On this pin a drone's arm folds by hand through 142 degrees, in plain bushes of 6 mm bore between two plastic lugs whose outer faces are 50 mm apart and whose holes are 6 mm. Under the lower lug come a 1.2 mm washer, two disc springs together 1.7 mm high when pressed, and an M5 locknut 6.2 mm high, which must keep 800 N on the lugs; spray and rain reach it, and the yearly need is 8,000.

At 8,000 a year the pin is cold headed from stainless 304, then thread rolled and passivated against the spray. The shank is ground to 5.96 mm, a close running fit in the bushes.

The lower end steps down to M5. Its full diameter stops 1.3 mm short of the lower lug's outer face, so the washer bears on the lug and not on the pin's shoulder. Without that, the springs could not press the lugs together. At 800 N the thread's 14.2 mm² carries 56 MPa.

The threaded tail is 11 mm long. Washer, springs and nut take 9.1 mm, which leaves almost 2 mm past the nut for its locking ring to grip.

The head is 11 mm across and 4 mm high, with a socket for a 4 mm hexagon key to hold the pin while the nut is turned.

CAD program (build123d, mm):

```python
"""Pivot pin."""

from build123d import *

LUG_OUT = 25
PIN_D, PIN_FIT, PIN_HEAD_D, PIN_HEAD_H, PIN_THREAD, PIN_TAIL = 6, 0.04, 11, 4, 5, 11
PIN_SOCKET, PIN_SOCKET_DEPTH, PIN_PITCH = 4, 2.5, 0.8
PIN_BLANK = PIN_THREAD - 0.65 * PIN_PITCH
PIN_SHANK = 2 * LUG_OUT
CUT = Mode.SUBTRACT


def outline(points, plane=Plane.XY, radius=0):
    with BuildSketch(plane) as sketch:
        Polygon(*points, align=None)
        if radius:
            fillet(sketch.vertices(), radius)
    return sketch.sketch


def level(z):
    return Plane.XY.offset(z)


def turned(profile, plane=Plane.XY, mode=Mode.ADD, arc=360):
    """Revolves (radius, height) points about the plane's normal; a list of planes makes a pattern."""
    with BuildPart() as feature:
        revolve(outline(profile, Plane.XZ), Axis.Z, arc)
    add([feature.part.moved(each.location) for each in (plane if isinstance(plane, list) else [plane])], mode=mode)


def pin_profile(shank=PIN_D - PIN_FIT, thread=PIN_THREAD):
    """The pivot pin from its threaded tip to its head: radius, z."""
    head, neck, tip = PIN_HEAD_D / 2, PIN_BLANK / 2, -PIN_SHANK - PIN_TAIL
    return [(0, tip), (neck - 0.4, tip), (thread / 2, tip + 0.6), (thread / 2, -PIN_SHANK - 1.2), (neck, -PIN_SHANK - 0.9), (neck, -PIN_SHANK),
            (shank / 2, -PIN_SHANK + 1.3), (shank / 2, 0), (head, 0), (head, PIN_HEAD_H - 0.6), (head - 0.6, PIN_HEAD_H), (0, PIN_HEAD_H)]


def hexagon(flats, z):
    with BuildSketch(level(z)) as sketch:
        RegularPolygon(flats / 2, 6, major_radius=False)
    return sketch.sketch


with BuildPart() as pin:
    turned(pin_profile())
    extrude(hexagon(PIN_SOCKET, PIN_HEAD_H), -PIN_SOCKET_DEPTH, mode=CUT)  # for a 4 mm hexagon key

result = pin.part
```
